For crash-stops, a model boat's waterjet must be turned forward while the pump keeps running. This part swings down behind the steering nozzle. Four a year.

Datum: the jet's axis at the transom.
- Jet: 32 mm across, 100 N. At least half must act astern, and the nozzle should still steer.
- Pivot: 40 mm aft, 22 mm below the axis, on 6 mm screws. Each side runs in an 8 mm gap, 36 to 44 mm from the centre plane.
- Swing: 70° up, clear of the jet.
- The nozzle turns ±30° about an upright axis 40 mm aft, reaching 36 mm aft of it and 33 mm sideways. Its tiller's pin, 20 mm to port, and the rod that runs forward from it reach 61 mm above the jet's axis; the bucket must swing up over them.
- Actuating rod: 6 mm wide end with an M3 screw, centred 49 mm to starboard, 40 mm from the pivot and 15° above level when down.
- Load: 180 N from the jet, 2.6 N m about the pivot.
- Stay above the keel, 60 mm below the axis.

To steer astern, the jet has to be shared, so a central edge 0.8 mm wide splits it between two scoops. Each has a 30 mm radius and turns the water through 150°. They are tilted 15°, which sends it forward, outward and under the hull. I expect about 70 % of the thrust astern; that needs a test.

Curved scoops, a hollow box and side windows in one piece suit powder-printed nylon, and four a year pay for no mould.

The cheeks are 6 mm thick in the forks and beside the nozzle. With a 1 mm bush flange that leaves 1 mm of play in the 8 mm gap. Further aft they thicken inward to 14 mm round the windows, because the jet pushes an off-centre splitter further aside.

The rod acts on one cheek only. A closed box, 14 mm deep behind the scoops, carries that twist across to the other. Holes of 9 mm in its ends let out powder and water.

The model, in build123d:

```python
"""Reverse bucket. About its pivot, lowered: a splitter parts the jet between two scoops. A closed box behind them carries the lever's moment across."""

import math
from build123d import *

GLUE = 0.1  # play of a glued fit
HEAT_INSERT = (4, 6)
END_PLAY = 0.3
FORK_Y = 30
FORK_EAR_T = 6
EAR_R = 9
FORK_BUSH_D = 8
FORK_FLANGE_T = 1
SCOOP_TILT, SCOOP_TURN, SCOOP_R, SCOOP_T, SCOOP_LIP = 15, 150, 30, 3, 8
SPLITTER_AT, SPLITTER_EDGE, SCOOP_Z = 66, 0.8, (-26, 30)  # from the pivot, along and square to the tilt
CHEEK_T, CHEEK_CHORD, CHEEK_WINDOW = 6, 10, [(50, -18), (64, -26), (96, -26), (96, 23), (60, 23), (50, 18)]  # water passes through the cheeks
CHORD_T, CHEEK_WINDOW_R = 14, 5  # the cheeks thicken inward round their windows, so that the jet can't sway the splitter aside
TIE_BOX, TIE_BOX_HOLE = 14, 9  # depth of the box behind the scoops; powder and water leave it through the cheeks
BUCKET_ARM = 40
ARM_R = 5
ROD_END_B = 6
BUCKET_ROD_Y = 49
HIGH = (Align.CENTER, Align.CENTER, Align.MAX)
SIDES = (-1, 1)  # port, starboard


def outline(points):
    """A sketch inside the given corners."""
    with BuildSketch() as sketch:
        with BuildLine():
            Polyline(*points, close=True)
        make_face()
    return sketch.sketch


def eased(points, radius):
    """The same, with all corners rounded."""
    with BuildSketch() as sketch:
        add(outline(points))
        fillet(sketch.vertices(), radius)
    return sketch.sketch


def both_ways(points):
    """The corners of a whole outline, from those of its half."""
    return [*points, *[(-u, v) for u, v in reversed(points) if u]]


def alongside(y):
    """A fore-and-aft plane: x and z are its sketch's axes, and it faces port."""
    return Plane.XZ.offset(-y)


CHEEK_Y = FORK_Y + FORK_EAR_T + END_PLAY + FORK_FLANGE_T

tilt, turn = Rot(0, -SCOOP_TILT, 0), math.radians(SCOOP_TURN)
middle, outer, (low, high) = SCOOP_R + SPLITTER_EDGE / 2, SCOOP_R + SCOOP_T, SCOOP_Z
centres, back, top, foot = [(SPLITTER_AT, s * middle) for s in SIDES], SPLITTER_AT + outer + TIE_BOX, high + SCOOP_T, low - CHEEK_CHORD
wedge = [(middle, SPLITTER_AT), (middle - 2 * outer * math.cos(turn), SPLITTER_AT + 2 * outer * math.sin(turn)), (middle + outer, back)]
knee, seat, outside = SPLITTER_AT - CHEEK_CHORD, BUCKET_ROD_Y - ROD_END_B / 2, CHEEK_Y + CHEEK_T
nozzle_room = [(CHEEK_Y, -2 * EAR_R), (CHEEK_Y, BUCKET_ARM), (outside - CHORD_T, knee)]
with BuildPart() as bucket:
    for s in SIDES:
        with BuildSketch(Plane(tilt * Location(alongside(s * outside)))):  # cheeks
            add(outline([(0, EAR_R - 1), (knee, top), (back, top), (back, foot), (knee, foot), (0, 1 - EAR_R)]))
            Circle(EAR_R)
            add(eased(CHEEK_WINDOW, CHEEK_WINDOW_R), mode=Mode.SUBTRACT)
            with Locations((back - (TIE_BOX + SCOOP_T) / 2, (low + top) / 2)), GridLocations(0, 2 * TIE_BOX_HOLE, 1, 3):
                Circle(TIE_BOX_HOLE / 2, mode=Mode.SUBTRACT)
        extrude(amount=CHORD_T, dir=(0, -s, 0))
    with BuildSketch(Plane(tilt)):  # they are thin beside the nozzle and in the forks
        add(outline([(x, y) for y, x in both_ways(nozzle_room)]))
    extrude(amount=top - foot, both=True, mode=Mode.SUBTRACT)
    for wall, r, mode in ((0, SCOOP_R + SCOOP_T / 2, Mode.ADD), (SCOOP_T, SCOOP_R + SCOOP_T / 3, Mode.SUBTRACT)):  # the box, and its hollow
        with BuildSketch(Plane(tilt * Pos(0, 0, low + wall))):
            with Locations((SPLITTER_AT, 0)):
                Rectangle(back - wall - SPLITTER_AT, 2 * CHEEK_Y, align=(Align.MIN, Align.CENTER))
            with Locations(*centres):
                Circle(r, mode=Mode.SUBTRACT)
        extrude(amount=top - low - 2 * wall, mode=mode)
    with BuildSketch(Plane(tilt * Pos(0, 0, low))):  # scoops
        with Locations(*centres):
            Circle(outer)
            Circle(SCOOP_R, mode=Mode.SUBTRACT)
        add(outline([(x, y) for y, x in both_ways(wedge)]), mode=Mode.INTERSECT)
    extrude(amount=top - low)
    with BuildSketch(Plane(tilt * Pos(0, 0, high))):  # the lips that keep the water down
        with Locations(*centres):
            Circle(SCOOP_R + SCOOP_T / 2)
        split(bisect_by=Plane.YZ.offset(SPLITTER_AT + SCOOP_R - SCOOP_LIP))
    extrude(amount=SCOOP_T)
    with Locations(tilt * Location(Plane((BUCKET_ARM, seat, 0), z_dir=(0, 1, 0)))):  # the lever's pin
        Cylinder(ARM_R, seat - outside, align=HIGH)
        Hole(HEAT_INSERT[0] / 2, HEAT_INSERT[1] + 1)
    with Locations(Plane.XZ):
        Hole(FORK_BUSH_D / 2 + GLUE)

result = bucket.part
```
